- Passes the push between a rocking knee head and the sliding wedge that closes a knee brake.
- Datum: axis of the head's 8 mm pivot pin; x backwards, z up.
- The head's ears are 22 mm wide over all and end at x = 7.5. The room beside them reaches forward to x = -7.5. The head's flat roof at z = 7 reaches back to x = 15, with an open channel 12.4 mm wide along its middle and two M3 threads at x = 11.5, y ±7.
- Below, the brake's clamp is 26.5 mm wide, and beside the ears its top is at z = -9. From x = 8 back its jaw stands higher: it meets the wedge at z = -4.3, and from x = 16.5 on it rises to z = 0 on both sides of the wedge. The wedge between needs at least 5 mm of height. It is 14 mm wide, pushes up with 6.9 kN at x = 9.9 (3.8 kN at each braked step), and slides 2.3 mm fore and aft.
- An M4 screw from above locks the wedge; it stands at x = 21.5 and moves forward with it.
- The head is 28 mm wide, and the lever should not stand out beyond it.
- It must go on from behind. Sweat and dust; 100 a year.

The wedge pushes up under the channel in the head's roof, so a plate bridges it. It is 5.8 mm thick, with about 9 mm of solid length ahead of its slot: 6900 × 12.4 / 8 / 50 mm³ = 214 MPa, if all of it shares evenly. But the wedge presses 1.9 mm behind the front edge, so the front takes more: if only 3.8 mm of length carried the force, it would be 6900 × 12.4 / 8 / 21.3 mm³ = 500 MPa. Two countersunk M3 screws hold it to the roof.

The wedge slides on its underside, so the steel is 420, quenched and tempered, which resists wear and sweat. Tempered to QT800, it yields at 600 MPa, above both sums. It endures 380 MPa, less than the higher sum, but a braked step brings that to only 500 × 3.8 / 6.9 = 275 MPa.

Two arms, 2.9 mm thick, run forward outside the ears with 0.1 mm a side and end in round eyes on the pin. The eyes are 8.2 mm, looser than the pin, so that plate and roof take the force, not the thin arms.

The M4 screw runs in a 4.5 mm slot, open at the back, which lets the wedge and its screw slide in together. The piece is milled from block, 28 mm wide. Each side has a dimple 0.3 mm deep.

CAD program (CadQuery, mm):

```python
"""Brake lever. The origin is on the knee's axis, 20.5 behind and 19.5 below the pivot pin's; x backwards, z up."""

import math
import cadquery as cq
from cadquery.selectors import NearestToPointSelector


def sin(degrees):
    return math.sin(math.radians(degrees))


def cos(degrees):
    return math.cos(math.radians(degrees))


SUNK_M3 = (3.4, 6.72)
TAPER_TRAVEL = 2.3
PIVOT = (-20.5, 19.5)
PIN_D = 8
HEAD_W = 28
EAR_W = 22
LEVER_R, LEVER_X, LEVER_LOW, LEVER_GAP, LEVER_EYE = 7, (-12.5, 4.5), 20.7, EAR_W + 0.2, PIN_D + 0.2
LEVER_TOP = PIVOT[1] + LEVER_R
LEVER_SCREWS, PLAY_X, PLAY_SLOT = [(-9, -7), (-9, 7)], 1, 4.5
DIMPLE, DIMPLE_D, DIMPLE_DEPTH = (0, (LEVER_LOW + LEVER_TOP) / 2), 4.5, 0.3


def lever_side():
    x, z = PIVOT
    chin = (x + LEVER_R * sin(32), z - LEVER_R * cos(32))
    return (
        cq.Workplane("XZ")
        .moveTo(x, LEVER_TOP)
        .threePointArc((x - LEVER_R, z), chin)
        .lineTo(-4.5, LEVER_LOW)
        .lineTo(LEVER_X[1], LEVER_LOW)
        .lineTo(LEVER_X[1], LEVER_TOP)
        .close()
    )


lever = (
    lever_side()
    .extrude(HEAD_W / 2, both=True)
    .edges(NearestToPointSelector((-4.5, 0, LEVER_LOW))).fillet(6)
    .edges(NearestToPointSelector((LEVER_X[1], 0, LEVER_LOW))).fillet(1)
    .edges(NearestToPointSelector((LEVER_X[1], 0, LEVER_TOP))).fillet(1.5)
)

# the gap between the ears, and below the plate
lever = lever.cut(cq.Workplane(origin=(LEVER_X[0] - 40 / 2, 0, 0)).box(40, LEVER_GAP, 80))
lever = lever.cut(cq.Workplane(origin=(0, 0, LEVER_LOW - 20 / 2)).box(60, LEVER_GAP, 20))

eye = (
    cq.Workplane("XZ", origin=(PIVOT[0], 0, PIVOT[1]))
    .circle(LEVER_EYE / 2)
    .extrude(HEAD_W, both=True)
)
lever = lever.cut(eye)

# the screws are sunk from below
underside = cq.Workplane(cq.Plane(origin=(0, 0, LEVER_LOW), xDir=(1, 0, 0), normal=(0, 0, -1)))
lever = (
    lever.copyWorkplane(underside)
    .pushPoints(LEVER_SCREWS)
    .cskHole(*SUNK_M3, 90, depth=10)
)

dimple = (
    cq.Workplane("XZ", origin=(DIMPLE[0], HEAD_W / 2, DIMPLE[1]))
    .circle(DIMPLE_D / 2)
    .extrude(DIMPLE_DEPTH)
)
lever = lever.cut(dimple).cut(dimple.mirror("XZ"))

# the play screw slides in it with the wedge
play_slot = (
    cq.Workplane("XY")
    .center(PLAY_X - TAPER_TRAVEL + 10, 0)
    .slot2D(20 + PLAY_SLOT, PLAY_SLOT)
    .extrude(40)
)
lever = lever.cut(play_slot)

result = lever
```
